The outer skin of a freezer door forms the mould for its foam and carries everything on its front. The door is 1,030 × 1,545 × 105 mm. Take x from its centre, z from its lower edge and depth from its rear face. On the right edge, hinges use three M6 screws 28 mm apart, centred at z 125 and 1,435, depth 25; on the left, a latch has the same row at z 760, depth 33. Tapped plates behind the skin take these screws. On the front, about x -290, sit a recorder (screws on 148 × 160 mm at z 936), a circuit board (posts on 144 × 72 mm at z 1,116), cover brackets (screws at ±152 mm, z 1,105 and 1,329) and a 25 mm pressure port at z 1,299. A 12 mm cable conduit runs from the right edge (z 1,265, depth 55) to the front at x -155, z 1,135. At the rear, two 949 mm angle rails, welded inside the short sides, carry the seal strip there.

Foam will make the door stiff, so the skin only has to take paint well and keep its folds until the foam sets. A jig must back it on all sides while the foam rises: even 10 kPa pushes on the front with 16 kN, which 1 mm steel can't hold flat alone. I use 1 mm DC01 steel, laser-cut as one blank, folded into a tray 105 mm deep and powder-coated before foaming, since the paint oven would spoil the foam.

The folds have a 3 mm inside radius, softer to the hand than a sharp brake line. The two long sides return 40 mm inward at the rear, which stiffens them and gives the seal strip a seat. The short sides stay plain, so no returns collide at the corners. The walls nearly meet at the corners, but leave a seam of about 0.6 mm, 4 mm notches at the bends and 3 mm slots at the ends of the returns. Foam would leak through these, so they and the screw holes must be taped from inside before it goes in.

Hinge and latch holes are 7 mm, clear for M6, since the thread is in the plates behind. Small console screws bite straight into the skin through 2.7 mm holes. Foam enters by a 30 mm hole in the lower edge, and air leaves by three 2 mm holes in the top edge. None of these shows on the front.

The part in FreeCAD (millimetres):

```python
"""Door pan, lying on its front.

The origin is the middle of the front face; y runs down the door and z to its rear.
Places are given in the cabinet, where the door's lower edge is at z = 435 and its rear face at y = -20.
"""

import math

import FreeCAD as App
import Part
from FreeCAD import Vector

WIDTH, HEIGHT = 1030, 1980
DECK_TOP = 435
SKIN = 1
EDGE_BREAK = 0.2  # on the panels' cut edges that a hand meets
FLANGE = 40
SIDE, CAB_H, MID = WIDTH / 2, HEIGHT - DECK_TOP, (HEIGHT + DECK_TOP) / 2
POUR_D, BLEED_D = 30, 2  # the foam goes in, the air comes out
GAP, DOOR_T, DOOR_R = 20, 105, 3
FRONT = -GAP - DOOR_T
HINGE_Z = (560, 1870)
HINGE_SCREW = 35
SCREW_ROW = (-28, 0, 28)
PIVOT_Y = -31
PIVOT_Z = 1195
CONSOLE_X = -290
CONSOLE_Z = 1267
TIERS = (208, 170, 178)
PANEL_BOARD = (156, 84)
PANEL_BOARD_Y = -9
CRADLE_Y = (-20, 30)
VENT_D = 25
CONDUIT = (12, 1, 30)
CONDUIT_HOLE = CONDUIT[0] + 0.4
X, Y, Z = Vector(1, 0, 0), Vector(0, 1, 0), Vector(0, 0, 1)


def corners(x, y):
    return [(i * x, j * y) for i in (-1, 1) for j in (-1, 1)]


# Places in the cabinet: x across, y to the back, z up
MIDDLE = FRONT + DOOR_T / 2
POUR = (0, MIDDLE, DECK_TOP)
BLEEDS = [(480 * i, MIDDLE, HEIGHT) for i in (-1, 0, 1)]
BEZEL, PANEL, HOOD = [CONSOLE_Z + sum(TIERS[:k]) + h / 2 for k, h in enumerate(TIERS)]
GROMMET_Y = -75
GROMMET_Z = 1700
HINGE_SCREWS = [(SIDE, -GAP / 2 - HINGE_SCREW, z + row) for z in HINGE_Z for row in SCREW_ROW]
LATCH_SCREWS = [(-SIDE, PIVOT_Y - 22, PIVOT_Z + row) for row in SCREW_ROW]
RECORDER_SCREWS = [(CONSOLE_X + x, FRONT, BEZEL + z) for x, z in corners(74, 80)]
CRADLE_SCREWS = [(CONSOLE_X + x, FRONT, tier + y) for tier, y in zip((PANEL, HOOD), CRADLE_Y) for x in (-152, 152)]
CONTROL_POSTS = [
    (CONSOLE_X + x, FRONT, PANEL + PANEL_BOARD_Y + z)
    for x, z in corners(PANEL_BOARD[0] / 2 - 6, PANEL_BOARD[1] / 2 - 6)
]


def holes(spots, d, way, reach=7):
    """Drills for the door, which lies on its front, for the fasteners at spots in the cabinet."""
    return [
        Part.makeCylinder(d / 2, 2 * reach, Vector(x, MID - z, y - FRONT) - way * reach, way)
        for x, y, z in spots
    ]


def folded(t, length, edge, height, back, r):
    """Sheet bent up from x = edge at an inside radius of r, and bent inward at the top if it has a return."""
    out, low, high = edge + r + t, r + t, height - r - t

    def point(x, z):
        return Vector(x, -length / 2, z)

    lines, ends = [], []
    for d in (0, t):  # the outside, then the inside
        bulge = (r + t - d) * math.sqrt(0.5)
        start, wall = point(edge, d), point(out - d, low)
        lines.append(Part.Arc(start, point(edge + bulge, low - bulge), wall))
        if back:
            top, lip, end = point(out - d, high), point(edge, height - d), point(out - back, height - d)
            lines.append(Part.LineSegment(wall, top))
            lines.append(Part.Arc(top, point(edge + bulge, high + bulge), lip))
            lines.append(Part.LineSegment(lip, end))
        else:
            end = point(out - d, height)
            lines.append(Part.LineSegment(wall, end))
        ends.append((start, end))
    lines += [Part.LineSegment(a, b) for a, b in zip(*ends)]
    wire = Part.Wire(Part.sortEdges([line.toShape() for line in lines])[0])
    return Part.Face(wire).extrude(Vector(0, length, 0))


def pan(w, h, t, r, flanges):
    """Sheet, w by h outside, on z = 0. Flanges E, N, W, S: (height, return inward)."""
    x, y = w / 2 - r - t, h / 2 - r - t
    base = Part.makeBox(2 * x, 2 * y, t, Vector(-x, -y, 0))
    sides = []
    for k, (height, back) in enumerate(flanges):
        edge, along = (y, x) if k % 2 else (x, y)
        sides.append(folded(t, 2 * along, edge, height, back, r).rotated(Vector(), Z, 90 * k))
    return base.multiFuse(sides).removeSplitter()


def diamond(centre, x, y):
    points = [centre + x * EDGE_BREAK, centre + y * EDGE_BREAK, centre - x * EDGE_BREAK, centre - y * EDGE_BREAK]
    return Part.Face(Part.makePolygon(points + points[:1]))


def run_along(edge):
    """A square section run along a straight edge, or round a bend to just short of its flats."""
    if isinstance(edge.Curve, Part.Line):
        start, end = [vertex.Point for vertex in edge.Vertexes]
        path = end - start
        x = Vector(path.y, path.z, path.x).normalize()
        y = path.cross(x).normalize()
        return diamond(start, x, y).extrude(path)
    first, last = edge.ParameterRange
    start = edge.valueAt(first + 0.06 * (last - first))
    centre, axis = edge.Curve.Center, edge.Curve.Axis
    spoke = (start - centre).normalize()
    return diamond(start, spoke, axis).revolve(centre, axis, math.degrees(0.88 * (last - first)))


def break_edges(sheet, t):
    """Breaks a sheet's cut edges on both faces, all but those of round holes."""
    skins = [face for face in sheet.Faces if 2 * face.Area > t * sum(edge.Length for edge in face.Edges)]
    edges = [edge for face in skins for edge in face.Edges]
    rims = [
        edge for edge in edges
        if len(edge.Vertexes) == 2 and sum(edge.isSame(other) for other in edges) == 1
    ]
    return sheet.cut([run_along(edge) for edge in rims]).removeSplitter()


as_cut = False

bend = DOOR_R + SKIN
door = pan(WIDTH, CAB_H, SKIN, DOOR_R, [(DOOR_T, FLANGE), (DOOR_T, 0), (DOOR_T, FLANGE), (DOOR_T, 0)])

# the walls run on into the corners, up to a narrow seam
x, y = SIDE - SKIN, CAB_H / 2 - SKIN
tall = DOOR_T - 2 * bend
walls = [Part.makeBox(SKIN, 2 * (y - 0.2), tall, Vector(x0, 0.2 - y, bend)) for x0 in (-SIDE, x)]
walls += [Part.makeBox(2 * (x - 0.2), SKIN, tall, Vector(0.2 - x, y0, bend)) for y0 in (-CAB_H / 2, y)]
door = door.multiFuse(walls).removeSplitter()

drills = holes(HINGE_SCREWS + LATCH_SCREWS, 7, X)
drills += holes([(SIDE, GROMMET_Y, GROMMET_Z)], CONDUIT_HOLE, X)
drills += holes([(CONSOLE_X + 135, FRONT, PANEL + 10)], CONDUIT_HOLE, Z)
drills += holes([POUR], POUR_D, Y)
drills += holes(BLEEDS, BLEED_D, Y)
drills += holes(RECORDER_SCREWS + CRADLE_SCREWS, 2.7, Z)
drills += holes(CONTROL_POSTS, 4.2, Z)
drills += holes([(CONSOLE_X, FRONT, HOOD)], VENT_D + 0.4, Z)
door = door.cut(drills)

if not as_cut:
    door = break_edges(door, SKIN)

result = door
Part.show(result)
```
